The sliding half of a telescopic shaft that turns a robot's tool. Heights are above the lower joint.

- Guide bush: 40.2 mm bore, from 631 to 804 mm; at least 80 mm of shaft must stay in it.
- The joints stand 1007 to 1483 mm apart in work, 1615 mm at most. The shaft's top is 59 mm below the upper joint. Its foot must stay above 80 mm in work.
- Two opposite sprung keys carry the torque: flanks lean 10° each, 10 mm wide at 20 mm radius, noses 11 mm from the axis, moving 2 mm inward with wear.
- A bonded plug fills the top: 34.8 mm round, 50 mm long, with a 16 mm wide tenon 6 mm deep across the shaft's end, then 8 mm of full round, then notches for anything standing inward behind the keys.
- A 3 x 26 mm pin crosses both keyways 8 mm above the foot. A groove in each key's nose lets it pass until the joints stand 1620 mm apart.
- Torque: 61 N m peak. 100 a year.

The section is the same from end to end and has two deep grooves, so I extrude it in 6063-T6 with stock and grind it to 40 mm. Cutting such grooves into a plain tube would break through its wall. Here the 2.5 mm wall folds inward around them.

Length follows from the two ends of travel. At 1615 mm, 855 mm of shaft leaves 102 mm in the guide. At 1007 mm its foot stands at 93 mm, 13 mm clear.

The keyways' floors lie 9 mm from the axis, which gives the keys their 2 mm. Their flanks are milled, since the keys run on them. A fine vee line, 0.5 mm deep, marks front and back. The wall is 2 mm there, and 61 N m causes about 61 000 / (2 × 890 × 2) = 17 MPa of shear.

A slot 16 mm wide and 14 mm deep across the top holds the tenon in phase and clears the folded walls from the plug's full round. The cross hole is reamed for a press fit.

The part in OpenSCAD (millimetres):

```openscad
// Inner shaft. z = 0 is its lower end.

$fn = 96;
eps = 0.01;

PRESS = 0.02;  // seats of dowels and pins are reamed this much under
PLUG_TANG = [27, 16];
TENON_H = 6;
PLUG_ROUND_H = 8;  // under the tenon the plug is a full round, which carries the torque out to its bonded flanks
SHAFT_SLOT_H = TENON_H + PLUG_ROUND_H;  // the slot takes the ribs away that far; the notches' floors stop on them
// ground to h7
SHAFT_D = 40;
SHAFT_WALL = 2.5;
SHAFT_L = 855;
SHAFT_LINE = [1.2, 0.5];
// a steep vee at either side: its floor, and the lean of each flank
KEYWAY_R = 9;
KEYWAY_LEAN = 10;
RIB_BLEND = 0.6;
KEYWAY_SLOPE = tan(KEYWAY_LEAN);
KEY_W = 10;
KEYWAY_FLOOR = KEY_W - 2 * (SHAFT_D / 2 - KEYWAY_R) * KEYWAY_SLOPE;
KEEP_PIN = [3, 26];
KEEP_PIN_Z = 8;

// The keyway's section toward +x, from a floor of that width.
module vee(floor_x, width, height) {
    far = width / 2 + height * KEYWAY_SLOPE;
    polygon([
        [floor_x, -width / 2],
        [floor_x + height, -far],
        [floor_x + height, far],
        [floor_x, width / 2]
    ]);
}

// A circle with a keyway at either side. inset moves its floor and flanks into the shaft.
module keyed_circle(r, inset = 0) {
    across = norm([1, KEYWAY_SLOPE]);
    difference() {
        circle(r, $fn = 192);
        for (a = [0, 180])
            rotate(a)
                vee(KEYWAY_R - inset, KEYWAY_FLOOR + 2 * inset * (across - KEYWAY_SLOPE), r);
    }
}

// Rounds the outer and the inner corners.
module blend(r) {
    offset(r = -r) offset(delta = r)
        offset(r = r) offset(delta = -r)
            children();
}

module shaft_section() {
    w = SHAFT_LINE[0];
    deep = SHAFT_LINE[1];
    difference() {
        keyed_circle(SHAFT_D / 2);
        blend(RIB_BLEND)
            keyed_circle(SHAFT_D / 2 - SHAFT_WALL, SHAFT_WALL);
        for (a = [90, 270])
            rotate(a)
                translate([SHAFT_D / 2, 0])
                    polygon([[-deep, 0], [deep, -w], [deep, w]]);
    }
}

difference() {
    linear_extrude(height = SHAFT_L, convexity = 10)
        shaft_section();
    translate([-SHAFT_D, -PLUG_TANG[1] / 2, SHAFT_L - SHAFT_SLOT_H])
        cube([2 * SHAFT_D, PLUG_TANG[1], SHAFT_SLOT_H + eps]);
    translate([0, 0, KEEP_PIN_Z])
        rotate([0, 90, 0])
            cylinder(d = KEEP_PIN[0] - PRESS, h = 2 * SHAFT_D, center = true);
}
```
